A vacuum cleaner's tank needs a floor, joined watertight into its round wall.

- The wall is 0.5 mm stainless sheet, 293 mm inside diameter. Its foot is the datum, and the tank stands on it.
- The floor must stay above the foot and may take up the lowest 30 mm of the tank.
- When the hose is blocked, the tank is at 18 kPa below the outside air, which pushes the floor up with about 1,210 N. This comes and goes at every use.
- Up to 8 L of water stands on it, at up to 60 °C.
- Dirt and water are tipped out over the top, so nothing inside may hold them back.
- Quantity: 100,000 a year.

A flat 0.5 mm sheet would bulge about 3 mm each time the hose is blocked, then fall back. So the floor is crowned upward by 14 mm. The outside air then pushes into the hollow side and loads the sheet in tension: 0.018 × 773 ÷ (2 × 0.5) = 14 MPa, with 773 mm as the crown's radius.

The material is stainless 304, the same as the wall, so a roller seam weld can join the two. It also stands hot water. A round blank is drawn to shape and trimmed in a press.

The edge turns down into a flange 11 mm high, 293 mm across outside. About 9 mm of it is straight, which gives the weld its overlap. The bend between crown and flange has a 2.5 mm outside radius, five times the sheet, so it draws without tearing. The inside is smooth, and the whole floor is 25 mm high.

The model, in CadQuery:

```python
"""Tank bottom. z = 0 is the flange's lower edge, 1 mm above the tank's foot."""

import math

import cadquery as cq

TANK_R = 147
SHEET = 0.5
PAN_H = 11
PAN_CROWN = 14
PAN_BEND = 2.5
TANK_IN = TANK_R - SHEET


def pan(inset=0):
    """The crowned bottom of the tank, solid."""
    r, top = TANK_IN - inset, PAN_H - inset
    crown = top + PAN_CROWN
    edge = top + inset * 2 * PAN_CROWN / r
    rise = crown - edge
    crown_r = (r**2 + rise**2) / (2 * rise)
    mid = crown - crown_r + math.sqrt(crown_r**2 - (r / 2) ** 2)
    return (
        cq.Workplane("XZ")
        .lineTo(r, 0)
        .lineTo(r, edge)
        .threePointArc((r / 2, mid), (0, crown))
        .close()
        .revolve(360, (0, 0, 0), (0, 1, 0))
        .faces("%CYLINDER")
        .edges(">Z")
        .fillet(PAN_BEND - inset)
    )


bottom = pan().cut(pan(SHEET))

result = bottom
```
